To fill or empty a hand-held pipette, the user moves a slider on its back with a thumb or finger. It drives the plunger holder inside through a slot. Sizes in mm; z 0 is the fixing screw, x runs back from the housing's seam.

- Housing: flat outer face at x 7.5 with a slot 9.6 wide. At the top of the 49.5 travel, the housing begins to swell backwards at z 18.7, by about 0.13 at z 19.7.
- Holder: a seat 7.2 wide, from z −4.3 to 4.7 and open at the top, with its floor at x 4.2. A 2.9 pan-head screw goes in from the back. The holder can tip: its lower end, at z −38, has 0.1 of play backwards, and its rack, which the housing backs from z 5 to 17, has 0.1 forwards.
- Force: 25 N up or down, about 14 behind the housing's face.
- Must suit either hand, gloved, and must not scrape the housing.
- Alcohol wipes; 5,000 a year.

The slider has to pass 25 N through a narrow slot without leaving it all to the screw. A key, 7 mm wide and 8.4 mm high, reaches into the holder's seat and takes the downward push. The seat is open at the top, so the screw, in a 3.2 mm hole, carries the upward pull.

Acetal rubs lightly on the housing if the two meet, and the piece moulds in two plates, pulled to the back.

A 2 mm plate runs 0.2 mm off the housing and overlaps the slot by 2 mm a side, so it can lean on the housing but not enter the slot. The finger tab is 20 mm wide, 8 mm high and ends at x 27.5. It starts at z 10.7, above the screw's head, and its top is at z 18.7, where the housing is still flat and 0.2 mm away. The upward pull tips holder and slider by their play, which brings the tab's top edge 0.11 mm forward, and up to 0.16 mm as the rack bends. That leaves about 0.04 mm for the slider's own bending; first parts must show whether it still rubs there. A tab 1 mm higher would clear the swelling by only about 0.07 mm while the slider stands free, so at the top of the travel the pull would press its edge up to 0.1 mm into the swelling and scrape it.

The tab is hollowed from the front, with walls of about 1.9 mm above and below, which limits sink marks. Two gussets, 4 mm high, stiffen the plate between tab and screw. The tab's outer corners are rounded to 6 mm for the finger.

The part in CadQuery (millimetres):

```python
"""Slider. z = 0 is its screw."""

import math

import cadquery as cq

DRAFT = 0.6
WALL = 2
PLAY = 0.2
GRIP_REAR = 7.5
SLOT_HALF = 4.8
CLEAR = 3.2
HEAD_D = 7
HOLDER_Z = 68.5
POCKET_HALF = HEAD_D / 2 + 0.1
SOCKET_Z = 21.5
RACK_SCREW_Z = 25.8
WEB_X = (2.6, 4.2)
# at the top of the travel, the tab's top is level with the start of the housing's swelling
TAB_Z, TAB_T, TAB_HALF, TAB_END, SLIDER_X, GUSSET_H = 105, 8, 10, 27.5, GRIP_REAR + PLAY, 4


def rib(tip, root, ys, zs, angle=DRAFT):
    """A rib or pocket along x. Its sizes hold at the tip and it widens toward the root."""
    growth = 2 * abs(root - tip) * math.tan(math.radians(angle))
    return (
        cq.Workplane("YZ", origin=(root, sum(ys) / 2, sum(zs) / 2))
        .rect(ys[1] - ys[0] + growth, zs[1] - zs[0] + growth)
        .extrude(tip - root, taper=angle)
    )


tab_z, foot = TAB_Z - HOLDER_Z - RACK_SCREW_Z, SOCKET_Z - RACK_SCREW_Z + 0.1

# the gussets' slanted underside runs from the plate's foot to their tip
below = (
    cq.Workplane("XZ")
    .polyline([
        (SLIDER_X + WALL - GUSSET_H, 3 * foot + 2),
        (SLIDER_X + WALL + 2 * GUSSET_H, -3 * foot - 1),
        (SLIDER_X + WALL + 2 * GUSSET_H, 3 * foot + 2),
    ])
    .close()
    .extrude(TAB_HALF, both=True)
)
gusset = rib(SLIDER_X + WALL + GUSSET_H, SLIDER_X + 1, (4.2, 5.7), (foot + 1, tab_z + 1)).cut(below)

tab = (
    cq.Workplane("YZ", origin=(SLIDER_X, 0, tab_z + TAB_T / 2))
    .rect(2 * TAB_HALF, TAB_T)
    .extrude(TAB_END - SLIDER_X, taper=1.5)
    .edges(">X and |Z")
    .fillet(6)
)
tab = (
    tab.edges()
    .filter(lambda e: e.Center().x > SLIDER_X + 1 and abs(e.Center().z - tab_z - TAB_T / 2) > 1)
    .fillet(2.2)
)

plate = (
    cq.Workplane("XY", origin=(SLIDER_X, 0, foot - 1))
    .box(WALL, 2 * (SLOT_HALF + WALL), tab_z + 3 - foot, centered=(False, True, False))
    .edges("|X and <Z")
    .fillet(3)
)

slider = (
    tab.union(plate)
    .union(gusset)
    .union(gusset.mirror("XZ"))
    .cut(rib(TAB_END - 3.5, SLIDER_X, (3 - TAB_HALF, TAB_HALF - 3), (tab_z + 2.3, tab_z + TAB_T - 2.3), 1.5))
    .union(rib(WEB_X[1], SLIDER_X, (0.1 - POCKET_HALF, POCKET_HALF - 0.1), (foot, -foot)))
    .cut(cq.Workplane("YZ").circle(CLEAR / 2).extrude(SLIDER_X + WALL))
)

result = slider
```
